- In a hand exoskeleton's drive, this piece stands on the chassis, holds the right side arm and carries one end of the cross shaft.
- Datum: knuckle axis x = z = 0, x toward the fingers, z up; depth counts inward from the arm cover's inner face. All in mm.
- Chassis top: z = 28.7. It has 2.7 holes at x = −78 and −63.5, depth 3.5, and places for 2 mm dowels at x = −73 and −58, depth 3.
- Cross shaft: centre (−71.0, 47.9), in a 6 × 13 × 5 ball bearing. The arm cover closes the bearing's outer side.
- Arm: M3 screws at (−55.7, 37.6), (−71.8, 35.8) and (−60.0, 53.2), and a 2.5 dowel at (−67.0, 58.1). A 1.5 plastic cover with 5.8 holes round the screws lies between.
- Loads: up to 650 N on the bearing; 20 N at the fingertips, 164 ahead of the shaft.
- Worn on the arm, so mass counts. 200 a year.

The fingertips' 20 N × 164 mm = 3.3 Nm about the shaft reaches this block, less the torque that the shaft itself brings, and the gears need the shaft in its true place. Milled 6061 gives stiff, accurate seats without tooling.

- The plate is 6 mm thick: a 5 mm deep bearing seat and a 1 mm lip, bored 11 mm, that stops the outer ring.
- Three 5.5 mm pads stand 1.5 mm proud and pass through the plastic cover. The arm is then clamped metal to metal, and the screws do not loosen as plastic creeps.
- The foot has two M2.5 threads, 6.5 mm deep, and two dowel seats. The dowels set the position and the screws only hold.
- Toward the front, above the foot, the plate is thinned to 4 mm and has an 8 mm window, which saves mass away from the bearing.
- The seat and pads are cut from one side, the thin web from the other.

The model, in build123d:

```python
"""Bearing block right.

The origin lies on the knuckle axis, in the arm cover's inner face; x runs to the fingers and z is the depth.
Heights are drawn along y, and the last step mirrors them, so that in the finished solid y points down.
"""

import math
from build123d import *

RIGHT = -1
PITCH = {2: 0.4, 2.5: 0.45, 3: 0.5, 4: 0.7}
LEAD_IN = 0.3
PIN_PRESS = 0.02  # the seat of an m6 dowel is reamed so much under its size
MODULE, PINION_TEETH, ARM_TEETH = 0.8, 18, 28
ARM_ANGLE = 146
HUB_R = 22.5
ARM_POSTS = [k * MODULE * ARM_TEETH for k in range(4)]
SHAFT_REACH = ARM_POSTS[-1] + MODULE * (ARM_TEETH + PINION_TEETH) / 2
ARM_SCREWS = [(ARM_POSTS[3], 0), (79.5, 10.5), (79.5, -10.5)]
ARM_DOWEL = (88, -10.7)
ARM_DOWEL_D = 2.5
COVER_T = 1.5
PAD_D = 5.5  # pads on the bearing block pass through the cover, so that the arm is clamped on metal
HOUSING_BOTTOM = 25
HOUSING_WALL = 1.2
CHASSIS_Z, CHASSIS_T = HOUSING_BOTTOM + HOUSING_WALL, 2.5
DECK_Z = CHASSIS_Z + CHASSIS_T
FOOT_DOWEL_D = 2
FOOT_DOWEL_DEPTH = 4
BEARING_D = 13
BEARING_W = 5
BEARING_LIP_D = 11
PILLOW_T, PILLOW_FEET, PILLOW_TAP_DEPTH, PILLOW_WINDOW, PILLOW_WINDOW_D = 6, (-78, -63.5), 6.5, (-59.3, 45), 8
PILLOW_DOWELS, PILLOW_FOOT_IN = (-73, -58), 3.5
PILLOW_WEB_T, PILLOW_WEB_CORNER, PILLOW_WEB_R = 4, (-62, 41), 3.5
PILLOW_OUTLINE = [(-81.5, DECK_Z), (-55, DECK_Z), (-51.5, 35), (-56, 56.5), (-67, 62), (-79.5, 52)]
BASE = (Align.CENTER, Align.CENTER, Align.MIN)
HANG = (Align.CENTER, Align.CENTER, Align.MAX)


def polar(radius, angle, centre=(0, 0)):
    return centre[0] + radius * math.cos(math.radians(angle)), centre[1] + radius * math.sin(math.radians(angle))


def turned(point, angle, centre=(0, 0)):
    return polar(point[1], angle + 90, polar(point[0], angle, centre))


SHAFT_AT = polar(SHAFT_REACH, ARM_ANGLE)


def holes(places, d, z0, z1, plane=Plane.XY):
    with Locations(plane.offset(z0)), Locations(*places):
        Cylinder(d / 2, z1 - z0, align=BASE, mode=Mode.SUBTRACT)


def sinks(places, d, z, way, down_to=1):
    """90 degree countersinks, d across, in the face at z; way is 1 where the metal lies above that face."""
    with Locations(*[(*at, z) for at in places]):
        Cone(d / 2, down_to / 2, (d - down_to) / 2, rotation=(0 if way > 0 else 180, 0, 0), align=BASE, mode=Mode.SUBTRACT)


def lead_ins(places, d, z, way):
    sinks(places, d + 2 * LEAD_IN, z, way, d)


def foot_dowels(places):
    for d, depth in ((FOOT_DOWEL_D - PIN_PRESS, FOOT_DOWEL_DEPTH), (FOOT_DOWEL_D - 0.1, FOOT_DOWEL_DEPTH + 0.5)):
        holes(places, d, 0, depth, Plane.ZX.offset(DECK_Z))


def blind_taps(places, d, depth, plane=Plane.XY):
    holes(places, d, 0, depth, plane)
    holes(places, d - PITCH[d], 0, depth + 1.6 * PITCH[d], plane)


def nearest(sketch, point):
    return sketch.vertices().sort_by_distance((*point, 0))[0]


def rounded(corners):
    """A polygon through (x, y, corner radius)."""
    with BuildSketch() as shape:
        Polygon(*[c[:2] for c in corners], align=None)
        for x, y, radius in corners:
            if radius:
                fillet(nearest(shape, (x, y)), radius)
    return shape.sketch


def handed(side):
    if side == RIGHT:
        mirror(about=Plane.XZ, mode=Mode.REPLACE)


PILLOW_SCREWS = [turned(at, ARM_ANGLE) for at in ARM_SCREWS]
PILLOW_DOWEL = turned(ARM_DOWEL, ARM_ANGLE)


def pillow_outline():
    return rounded([(x, z, 1 if z == DECK_Z else 3) for x, z in PILLOW_OUTLINE])


def pillow_web():
    """Where the block is thinner: above its foot, and before the ring round the bearing."""
    with BuildSketch() as web, Locations(PILLOW_WEB_CORNER):
        RectangleRounded(HUB_R, HUB_R, PILLOW_WEB_R, align=(Align.MIN, Align.MIN))
    return web.sketch


side = RIGHT

with BuildPart() as pillow:
    extrude(pillow_outline(), PILLOW_T)
    extrude(Plane.XY.offset(PILLOW_WEB_T) * pillow_web(), PILLOW_T, mode=Mode.SUBTRACT)
    with Locations(*PILLOW_SCREWS):
        Cylinder(PAD_D / 2, COVER_T, align=HANG)
    holes([SHAFT_AT], BEARING_D, 0, BEARING_W)
    lead_ins([SHAFT_AT], BEARING_D, 0, 1)
    holes([SHAFT_AT], BEARING_LIP_D, 0, PILLOW_T)
    holes([PILLOW_WINDOW], PILLOW_WINDOW_D, 0, PILLOW_T)
    holes(PILLOW_SCREWS, 3, -COVER_T, PILLOW_T)
    holes([PILLOW_DOWEL], ARM_DOWEL_D - PIN_PRESS, 0, PILLOW_T)
    blind_taps([(PILLOW_FOOT_IN, x) for x in PILLOW_FEET], 2.5, PILLOW_TAP_DEPTH, Plane.ZX.offset(DECK_Z))
    foot_dowels([(PILLOW_T / 2, x) for x in PILLOW_DOWELS])
    handed(side)

result = pillow.part
```
